On the left leg of a gait-measuring exoskeleton, a thin plastic shin shell holds the linkage to the wearer. It must not touch the shin directly.

The shell's inside radius is 81 mm and it is 146 mm high. It wraps 165° of arc, from the leg's outer side round the front to the inner side, and two rivet heads stand about 2 mm proud of its inside at 134°. Before the arc comes a 24 mm flat for the two mounting screws; the leg curves away from it, and the screw heads stand 3 mm clear. The wearer's shin and calf, taken together, fill a radius of 75 mm. The lining is glued to the shell's inside. When the wearer sits down, the shell's upper edge presses toward the knee, and that edge is what people complain about. The lower edge gives no trouble.

Forces are small: the linkage is unpowered, and the worst case is a 30 N sideways knock. Sweat and daily wiping are normal. One per exoskeleton, three exoskeletons a year.

Between the shell at 81 mm and the leg at 75 mm there is 6 mm to fill, so the pad is 6 mm foam, cut flat and bent into the shell as it is glued.

I cut it 160 mm high, 14 mm more than the shell. Glued a few millimetres inside the lower edge, it stands about 17 mm above the upper one, so that, as far round as the pad reaches, the leg meets foam there and no plastic edge.

It covers 168° of arc, a flat length of 229 mm. Glued in from 2° after the start of the shell's arc, it ends at 170°, so it covers the rivet heads and stands 7 mm past the shell's end. Over the heads the leg squeezes the foam from 6 mm to about 4 mm. A pad of 110°, 150 mm flat, would end at 112° and leave the last 53° bare: 75 mm of plastic with its upper edge, its end and both rivet heads, facing the inner side of the leg. The corners are rounded to 18 mm, since square foam corners lift first when the pad is wiped.

CAD program (FreeCAD, mm):

```python
"""Left shin pad."""

import math
import FreeCAD as App
import Part
from FreeCAD import Vector

PAD_T = 6
LEFT_SHIN_R = 81
ANGLE, WIDTH, CORNER = 168, 160, 18  # covers the cuff's rivet heads and the shell's end

half = WIDTH / 2


def spot(radius, angle):
    """A point of the bend, at an angle from its start."""
    a = math.radians(angle - 90)
    return Vector(radius * math.cos(a), LEFT_SHIN_R + radius * math.sin(a), -half)


inner = LEFT_SHIN_R - PAD_T
a, b, c = (spot(LEFT_SHIN_R, ANGLE * f) for f in (0, 0.5, 1))
d, e, f = (spot(inner, ANGLE * f) for f in (1, 0.5, 0))
plan = Part.Wire([
    Part.Arc(a, b, c).toShape(),
    Part.LineSegment(c, d).toShape(),
    Part.Arc(d, e, f).toShape(),
    Part.LineSegment(f, a).toShape(),
])
piece = Part.Face(plan).extrude(Vector(0, 0, WIDTH))

# the short edges through the thickness are the pad's four corners
corners = [edge for edge in piece.Edges if abs(edge.Length - PAD_T) < 0.01]
result = piece.makeFillet(CORNER, corners)
Part.show(result)
```
